A drone's removable winch module has a half-round hood whose left end is open for fitting the drum. Please design the piece that closes it; we build 2,000 a year.

Datum: the centre of the hood's arc, in the plane of its open end; y aft, z up. The hood's outside has a radius of 33 mm and goes down to a straight edge at z −3.7; ahead of y −25 it reaches down to z −7.7. Two M3 threads lie in its rim, at (−29.3, −2.2) and (27, 1.8). The drum's free end is 25 mm inside. The aircraft's belly is 49 mm above the datum and the ground 83 mm below; stay at least 25 mm off the ground.

It takes no winch load, but hands grip the module here when they slide it off, and it gets knocked in transport. Dealers open it to reach the line's knot. Outdoor use.

The plate must stand gripping and knocks, yet come off with two screws. I mill it from 6061: a 2 mm web that follows the hood's arc and ends straight at z −3.7, with a raised frame another 2 mm high. The frame is 28 mm wide, with side ribs of 3.5 mm, and runs from above the hood to below its lower edge, so it stiffens the web across its whole height. One solid piece saves joining ribs to a sheet.

The web is open between the ribs' lower ends. It has four small windows and an 8 mm hole. Inside corners have a radius of 1.7 mm, so that a small cutter can make them all.

The front screw's axis lies only 1.5 mm above the web's straight edge, so the plate grows a round lug there, over the deeper part of the hood. A ring 2 mm high shields that screw's head. The lowest point is 14 mm under the datum, far above the ground limit.

The model, in build123d:

```python
"""End plate, in the aircraft's coordinates: the brief's datum lies at (37.5, 36, -58.3).

x points to the aircraft's left. HOOD_RIGHT is the hood's left end, which is on the right when seen from the front.
"""

from math import cos, radians, tan
from build123d import *

ADD = Mode.ADD
CUT = Mode.SUBTRACT
UP = (0, 0, 1)
LEFT = (1, 0, 0)
RIGHT = (-1, 0, 0)
AFT = (0, 1, 0)
STANDING = (Align.CENTER, Align.CENTER, Align.MIN)
DRAFT = 1
LEAN = tan(radians(DRAFT))
M3_CLEAR = 3.3
ROUTER_R = 1.7  # inside corners of the plates
HOOD_Y = 36
HOOD_Z = -58.3
HOOD_R = 33
HOOD_RIGHT = 37.5
HOOD_FLOOR = -62
HOOD_SCREWS, END_LUG_D, END_LUG_SEAT = [(6.7, -60.5), (63, -56.5)], 9.5, 6.4
END_T, CHANNEL_Y, CHANNEL_W, CHANNEL_H, CHANNEL_RIB, CHANNEL_BOTTOM, CHANNEL_TOP = 2, 34, 28, 2, 3.5, -72.5, -24.5
END_WINDOWS = [(24.5, 43.5, -34.5, -31), (30, 38, -41, -36), (38.5, 42.5, -63, -51.5), (27.5, 32.5, -63.5, -55)]


def outline(points, radius=0):
    """A polygon with rounded corners; a third value gives a corner a radius of its own."""
    with BuildSketch(mode=Mode.PRIVATE) as sketch:
        with BuildLine():
            Polyline([p[:2] for p in points], close=True)
        make_face()
        for x, y, *own in points:
            if r := (own[0] if own else radius):
                fillet(sketch.vertices().sort_by_distance((x, y, 0))[0], r)
    return sketch.sketch


def sketch_plane(axis, at):
    return {"x": (Plane.YZ.offset(at), LEFT), "y": (Plane.XZ.offset(-at), AFT), "z": (Plane.XY.offset(at), UP)}[axis]


def prism(sketch, axis, start, end, mode=ADD):
    """Extrudes a sketch along an axis; the sketch is drawn in the two other coordinates, in their order."""
    plane, way = sketch_plane(axis, start)
    extrude([face.moved(plane.location) for face in sketch.faces()], amount=end - start, dir=way, mode=mode)


def panel(u0, u1, v0, v1, radius=0):
    return outline([(u0, v0), (u1, v0), (u1, v1), (u0, v1)], radius)


def facing(point, way):
    return Plane(origin=point, z_dir=way).location


def boss(points, way, d, length, mode=ADD):
    with Locations([facing(p, way) for p in points]):
        Cylinder(d / 2, length, align=STANDING, mode=mode)


def bore(points, way, d, depth):
    boss(points, way, d, depth, CUT)


def hood_section(inset=0, floor=HOOD_FLOOR):
    r = HOOD_R - inset
    reach = r / cos(radians(DRAFT)) + (HOOD_Z - floor) * LEAN
    with BuildSketch(mode=Mode.PRIVATE) as section:
        with BuildLine():
            arc = CenterArc((HOOD_Y, HOOD_Z), r, DRAFT, 180 - 2 * DRAFT)
            Polyline(arc @ 1, (HOOD_Y - reach, floor), (HOOD_Y + reach, floor), arc @ 0)
        make_face()
    return section.sketch


face, y0, y1 = HOOD_RIGHT + END_T, CHANNEL_Y - CHANNEL_W / 2, CHANNEL_Y + CHANNEL_W / 2
channel = panel(y0, y1, CHANNEL_BOTTOM, CHANNEL_TOP, 1)
with BuildSketch(mode=Mode.PRIVATE) as blank:
    add(hood_section())
    add(channel)
    with Locations(HOOD_SCREWS[0]):
        Circle(END_LUG_D / 2)
    fillet([v for v in blank.vertices() if abs((v - Vertex(*HOOD_SCREWS[0], 0)).center().length - END_LUG_D / 2) < 0.01 and v.X < HOOD_SCREWS[0][0] + END_LUG_D / 2 - 0.01], ROUTER_R)
    fillet([v for v in blank.vertices() if min(abs(v.X - y0), abs(v.X - y1)) < 0.01 and CHANNEL_BOTTOM + 2 < v.Y < CHANNEL_TOP - 2], ROUTER_R)
with BuildPart() as plate:
    prism(blank.sketch, "x", HOOD_RIGHT, face)
    prism(channel, "x", face, face + CHANNEL_H)
    boss([(face, *HOOD_SCREWS[0])], LEFT, END_LUG_D - 0.5, CHANNEL_H)
    bore([(face, *HOOD_SCREWS[0])], LEFT, END_LUG_SEAT, CHANNEL_H)
    prism(panel(y0 + CHANNEL_RIB, y1 - CHANNEL_RIB, CHANNEL_BOTTOM - 4, -30, ROUTER_R), "x", face, face + CHANNEL_H, CUT)
    prism(panel(y0 + CHANNEL_RIB, y1 - CHANNEL_RIB, CHANNEL_BOTTOM - 4, -66, ROUTER_R), "x", HOOD_RIGHT, face, CUT)
    for window in END_WINDOWS:
        prism(panel(*window, ROUTER_R), "x", HOOD_RIGHT, face, CUT)
    bore([(face, CHANNEL_Y, -46.5)], RIGHT, 8, END_T)
    bore([(face, y, z) for y, z in HOOD_SCREWS], RIGHT, M3_CLEAR, END_T)

result = plate.part
```
